As a powered brace straightens the knee, a strap behind the left thigh helps to lift the wearer, with up to 255 N at each end. On the inner side it swivels on a fixed post, 10 mm across under an 18 mm head, with 3.1 mm of room under that head. The post stands 190 mm above the knee axis and 18 mm ahead of the uprights, and is screwed on once it is through the strap. On the outer side there is a wire loop for 30 mm webbing, 280 mm above the knee, close to the upright's line. A webbing tab holds it by one rivet, 28 mm ahead of the uprights. Post and loop sit on the outside of a thigh shell that is 141 mm across. A leather pad, its back about 51 mm behind the uprights, is sewn to the strap. The wearer must open and close it with one hand, seated. Twenty a year.

One hand has to work it, so it is hook-and-loop webbing, 30 mm wide and 1.5 mm thick. It passes behind the thigh, through the loop, and back on itself. The loop halves the force on the closure. A lap that ended under the thigh would miss the need for one hand, as a seated wearer would sit on its tip. So the lap ends 85 mm from the loop. With the loop's rivet 28 mm ahead of the uprights, even that lap would end under the thigh, so I ask the thigh shell's designer to move the rivet 30 mm further round the shell to the front, and the strap is drawn for that. The tip then lies at the outer side, about 14 mm above the seat. The first 10 mm at the loop don't stick, so the lap carries 127.5 N on 75 x 30 mm, or 0.057 MPa, little more than half of what good hook-and-loop holds in shear.

The weak point is the hole at the post. In a single ply, 255 N on a 10 mm post would bear with 17 MPa. I fold the end double, 20 mm beyond the post, and box-stitch it, which brings this down to 8.5 MPa. Two plies also fill the 3.1 mm under the head, with just enough freedom to swivel.

The post sits 90 mm lower than the loop. A strap with level parts at post and loop, and a slope of 22 degrees between them, couldn't be made from 30 mm webbing, as its flat shape would be 120 mm wide. Its pull would also meet the loop at 22 degrees, and push the strap toward the loop's lower end with about 95 N. So the strap is one straight length of webbing, and I ask the shell's designer to turn the loop 16 degrees, to face the post. It then lies flat on the thigh and pulls straight through the loop. Its folded end slopes too, and would lap 2 mm over the strap below, so I also ask for the post 3 mm higher, at 193 mm; that leaves 1 mm between them. On the outer side the strap passes over the flat head of a shell rivet, 1.4 mm high. Edges are heat-sealed and the tips round.

The model, in build123d, with the loop and the post where I ask for them:

```python
"""Left upper thigh strap.

x runs outward from the thigh's middle, y (v) to the rear from the uprights, and z (w) up along them from the knee axis.
"""

import math
from collections import namedtuple
from build123d import *

THIGH_HALF = 60
BAR_T = 5
BAND_TAIL = 9
SHELL_T, SHELL_FRONT, SHELL_R, SHELL_REAR = 4, 66, 45, 11
ANCHOR_BAND_T = 4
RIVET_D = 5
RIVET_SINK, M4_SINK = 7.5, 9  # a flush rivet is upset into a countersink
SINKS = {"sink": (RIVET_SINK, 1), "screw": (M4_SINK, -1)}  # countersinks in bent sheet: across, and on which of its faces
WEB_T = 1.5
WEB_GAP = 0.1
STRAP_W = 30
LOOP_WIRE = 3
LOOP_SPAN = 10
CHAFE_REACH = 15
FOLD_NECK = 5
FOLD_R = (LOOP_WIRE + WEB_GAP + WEB_T) / 2
STRAP_BACK, STRAP_R, STRAP_LAP = 52, 41, 85  # the lap counts from the loop
THIGH_STRAPS = {"upper": (-58, 280, 193, 16), "lower": (0, 156, 156, 0)}  # v and w of the loop's rivet, w of the post, and the loop's turn to face it
POST_V = -18
POST_D = 10
POST_HEAD_D = 18
END_FOLD, END_LAP = 20, 25  # from the post to the fold, and to the tip of the upper ply
FOLD_FLAT = END_FOLD - POST_HEAD_D / 2 - 1  # from a fold to where its plies lie flat on each other
FOLD_RUN = 35  # the length of strap that is drawn with each fold
TIP_FLAT = 5  # the last of the lap is drawn straight
RIVET_HEAD_H = 1.4  # of the shell rivet under the strap's outer side
EDGE = 0.3
HANGING = (Align.CENTER, Align.CENTER, Align.MAX)
Blank = namedtuple("Blank", "course thickness outline holes plane", defaults=((), Plane.XY))
Stretch = namedtuple("Stretch", "start end point heading radius")


def stretches(course):
    """The straights and bends of a course, in turn."""
    out, s = [], 0
    for (ax, ay, ar), (bx, by, br) in zip(course, course[1:]):
        heading = math.atan2(by - ay, bx - ax) - math.asin((br - ar) / math.hypot(bx - ax, by - ay))
        left = Vector(-math.sin(heading), math.cos(heading))
        a, b = Vector(ax, ay) - left * ar, Vector(bx, by) - left * br
        if out:
            turn = (heading - out[-1].heading) * math.copysign(1, ar) % math.tau
            out.append(Stretch(s, s := s + turn * abs(ar), last, out[-1].heading, ar))
        out.append(Stretch(s, s := s + (b - a).length, a, heading, 0))
        last = b
    return out


def spot(course, s):
    """The sheet's plane at s: x along the course, y along the bends."""
    run = stretches(course)
    start, _, point, heading, radius = next((r for r in run if s <= r.end), run[-1])
    if radius:
        point += Vector(-math.sin(heading), math.cos(heading)) * radius
        heading += (s - start) / radius
        point -= Vector(-math.sin(heading), math.cos(heading)) * radius
    else:
        point += Vector(math.cos(heading), math.sin(heading)) * (s - start)
    return Plane(point, x_dir=(math.cos(heading), math.sin(heading), 0), z_dir=(math.sin(heading), -math.cos(heading), 0))


def length(course):
    return stretches(course)[-1].end


def fold(blank):
    """The blank, bent along its course."""
    course, t, flat = blank.course, blank.thickness, blank.outline.face()
    flat = flat if flat.normal_at().Z > 0 else -flat
    run, parts = stretches(course), []

    def section(s, extra):
        edge = flat.intersect(Edge.make_line((s, -1000), (s, 1000))).edges()[0].bounding_box()
        return [(edge.min.Y, -t / 2 - extra), (edge.max.Y, -t / 2 - extra), (edge.max.Y, t / 2 + extra), (edge.min.Y, t / 2 + extra)]

    def wire(s, corners):
        return Wire.make_polygon([spot(course, s).from_local_coords((0, *c)) for c in corners])

    for r in run:
        plane = spot(course, r.start + 1e-9)
        if not r.radius:
            low, high = r.start - 50 * (r is run[0]), r.end + 50 * (r is run[-1])
            for face in flat.intersect(Face(Wire.make_polygon([(low, -1000), (high, -1000), (high, 1000), (low, 1000)]))).faces():
                parts.append(Solid.extrude(face.moved(plane.location * Pos(-r.start, 0, -t / 2)), plane.z_dir * t))
            continue
        turn = math.degrees((r.end - r.start) / r.radius)
        axis = Axis(plane.origin - plane.z_dir * r.radius, (0, 0, math.copysign(1, turn)))
        count = max(6, round(abs(turn) / 12), round((r.end - r.start) / 3))
        rows = [(s, section(s, 0.5)) for s in (r.start + (r.end - r.start) * k / count for k in range(count + 1))]
        lows, highs = [c[0][0] for _, c in rows], [c[1][0] for _, c in rows]
        if max(lows) - min(lows) + max(highs) - min(highs) < 1e-4:
            parts.append(Solid.revolve(Face(wire(r.start, section(r.start, 0))), abs(turn), axis))
        else:
            low, high = min(lows) - 5, max(highs) + 5
            wall = Solid.revolve(Face(wire(r.start, [(low, -t / 2), (high, -t / 2), (high, t / 2), (low, t / 2)])), abs(turn), axis)
            parts += wall.intersect(Solid.make_loft([wire(*row) for row in rows])).solids()
    return (parts[0].fuse(*parts[1:], tol=1e-4).clean() if parts[1:] else parts[0]).moved(blank.plane.location)


def ribbon(start, end, place=Pos(), tip=False):
    """A straight length of strap in the flat, cut square, or round at its end if that is a tip."""
    square = end - STRAP_W / 2 if tip else end
    with BuildSketch() as sketch:
        with Locations(place * Pos((start + square) / 2, 0)):
            Rectangle(square - start, STRAP_W)
        if tip:
            with Locations(place * Pos(square, 0)):
                Circle(STRAP_W / 2)
    return sketch.sketch


def bow(half, front, radius, tails=(BAND_TAIL, BAND_TAIL), inward=0):
    """The course (x, v) of a band round the front of the leg, from the inner upright to the outer."""
    x, v = half - radius, radius - front
    return [(inward - half, tails[0], 0), (-x, v, radius - inward), (x, v, radius - inward), (half - inward, tails[1], 0)]


SHELL_HALF = THIGH_HALF + BAR_T / 2 + ANCHOR_BAND_T + SHELL_T / 2


def shell_course(inward=0):
    return bow(SHELL_HALF, SHELL_FRONT - SHELL_T / 2, SHELL_R, (SHELL_REAR, SHELL_REAR), inward)


LOOP_RISE = WEB_T / 2 + FOLD_R
LOOP_IN_CHAFE = Pos(0, CHAFE_REACH + LOOP_SPAN / 2, LOOP_RISE)


def thigh_chafe_place(strap):
    """On the thigh shell, about its middle."""
    v, w, _, turn = THIGH_STRAPS[strap]
    return spot(shell_course(), length(shell_course()) - SHELL_REAR + v).location * Pos(0, w, SHELL_T / 2) * Rot(0, 0, -90 - turn)


def strap_fold(at, out, slope, reach, tip=False):
    """The strap folded back on itself, square across its length. The upper ply runs that far from the fold; the one with a tip has the post's holes."""
    ply = WEB_T + WEB_GAP
    course = [(0, FOLD_RUN, 0), (FOLD_R, 0, FOLD_R), (ply + FOLD_NECK, FOLD_FLAT, -FOLD_NECK), (ply, reach, 0)]
    end = length(course)
    holes = [(s, 0, POST_D) for s in (FOLD_RUN - END_FOLD, end - END_LAP)] if tip else []
    return Blank(course, WEB_T, ribbon(0, end, tip=tip), holes, Plane(at, x_dir=(out, 0, 0), z_dir=(0, math.sin(slope), out * math.cos(slope))))


def thigh_strap_blanks(strap):
    """One straight length of webbing, in four parts: its doubled end on the inner post, the way behind the thigh, the fold round the loop, and the lap that sticks back on it."""
    inner_w, loop = THIGH_STRAPS[strap][2], (thigh_chafe_place(strap) * LOOP_IN_CHAFE * Pos(0, LOOP_SPAN / 2)).position
    half, v, lap = SHELL_HALF + (SHELL_T + WEB_T) / 2, STRAP_BACK - STRAP_R, WEB_T + WEB_GAP
    outer = half + RIVET_HEAD_H + WEB_GAP  # the loop's tab is soft, so the loop lies along the strap
    course = [(-half, POST_V, 0), (STRAP_R - half, v, -STRAP_R), (outer - STRAP_R, v, -STRAP_R), (outer, loop.Y, 0)]
    run, rise = length(course), loop.Z - inner_w
    slope = math.atan2(rise, run)
    turn, fold_at = math.degrees(slope), (-half, POST_V - END_FOLD * math.cos(slope), inner_w - END_FOLD * math.sin(slope))
    back = [(outer + lap, loop.Y, 0), (outer - STRAP_R, v, STRAP_R + lap), (0, STRAP_BACK + lap, 0)]
    tip_s = (STRAP_LAP - STRAP_W / 2) * math.cos(slope) + STRAP_W / 2
    tip = spot(back, tip_s - TIP_FLAT).from_local_coords((TIP_FLAT, 0, 0))
    return [strap_fold(fold_at, -1, slope, END_FOLD + END_LAP, tip=True),
            Blank(course, WEB_T, ribbon(FOLD_RUN - END_FOLD, math.hypot(run, rise) - FOLD_RUN, Pos(0, inner_w) * Rot(0, 0, turn))),
            strap_fold((outer, loop.Y, loop.Z), 1, slope, FOLD_RUN),
            Blank([*back[:2], (tip.X, tip.Y, 0)], WEB_T, ribbon(FOLD_RUN, STRAP_LAP, Pos(0, loop.Z) * Rot(0, 0, -turn), tip=True))]


strap = "upper"
hand = 1
blank, *others = thigh_strap_blanks(strap)  # only the first has holes
hand = hand

bent = fold(blank).fuse(*[fold(other) for other in others], tol=1e-4).clean()
with BuildPart() as piece:
    add(bent)
    for s, z, d, *finish in blank.holes:
        with Locations(blank.plane.location * spot(blank.course, s).location * Pos(0, z)):
            Cylinder(d / 2, blank.thickness + (0.8 if d > 2 * RIVET_D else 0.15), mode=Mode.SUBTRACT)
            for wide, face in (SINKS[kind] for kind in finish if kind in SINKS):
                with Locations(Rot(90 - 90 * face, 0, 0) * Pos(0, 0, blank.thickness / 2 + EDGE)):
                    Cone(d / 2, wide / 2 + EDGE, (wide - d) / 2 + EDGE, align=HANGING, mode=Mode.SUBTRACT)
    if hand < 0:
        mirror(about=Plane.YZ, mode=Mode.REPLACE)

result = piece.part
```
